In a small hand pump with an ABS body, air leaves the piston's bore through a stub 7.5 mm in diameter with a 2.5 mm hole. We need the piece that holds a silicone duckbill valve on the end of that stub and lets the air out above it. Taking the stub's end as zero, the valve has a flange 6 mm across and 1 mm thick, and lips that start 4 mm across and reach 4.5 mm up. The lips must be free to open, and no air may pass round the flange. A gauge's rim hangs 11 mm above the stub's end at one side. The joint is permanent.

The flange has to be both held and sealed, so the post clamps it on the stub's end. Its recess is 0.8 mm high for the 1 mm flange, a squeeze of 0.2 mm, and 5.8 mm across, so it grips the rim and carries the valve during assembly. The recess flares at its mouth to give the squeezed rubber somewhere to go.

I mould it in ABS, like the body, so that it cements. A socket 2.5 mm deep and 7.7 mm across leaves a 0.1 mm cement gap a side.

Above the flange the room is 4.4 to 4.6 mm across and ends 0.3 mm over the lips, so they can part. Air leaves by a 2.5 mm hole in the top. The post is 10 mm across and stands 6 mm above the stub, well under the gauge. All its steps open downward, so one stepped core pin forms the inside.

The model, in CadQuery:

```python
"""Exhaust post."""

import cadquery as cq

GLUE = 0.1
EXHAUST_D = 7.5
EXHAUST_BORE = 2.5
POST_D, POST_H, POST_SOCKET = 10, 8.5, 2.5
FLANGE_D = 6
FLANGE_T = 1
BILL_D = 4

socket, flange, squeezed, top = EXHAUST_D / 2 + GLUE, FLANGE_D / 2, 0.8 * FLANGE_T, POST_H - POST_SOCKET
post = (
    cq.Workplane("XZ")  # the recess grips the rim of the duckbill's flange, and its flared mouth lets the rubber spread
    .polyline([
        (socket, -POST_SOCKET), (POST_D / 2 + 0.05, -POST_SOCKET), (POST_D / 2 - 0.1, top),
        (EXHAUST_BORE / 2, top), (EXHAUST_BORE / 2, top - 1.2), (BILL_D / 2 + 0.2, top - 1.2),
        (BILL_D / 2 + 0.3, squeezed), (flange - 0.1, squeezed), (flange - 0.1, squeezed / 2),
        (flange + 0.4, 0), (socket, 0),
    ])
    .close()
    .revolve(360, (0, 0, 0), (0, 1, 0))
    .faces(">Z")
    .edges(cq.selectors.RadiusNthSelector(-1))
    .fillet(0.5)
)

result = post
```
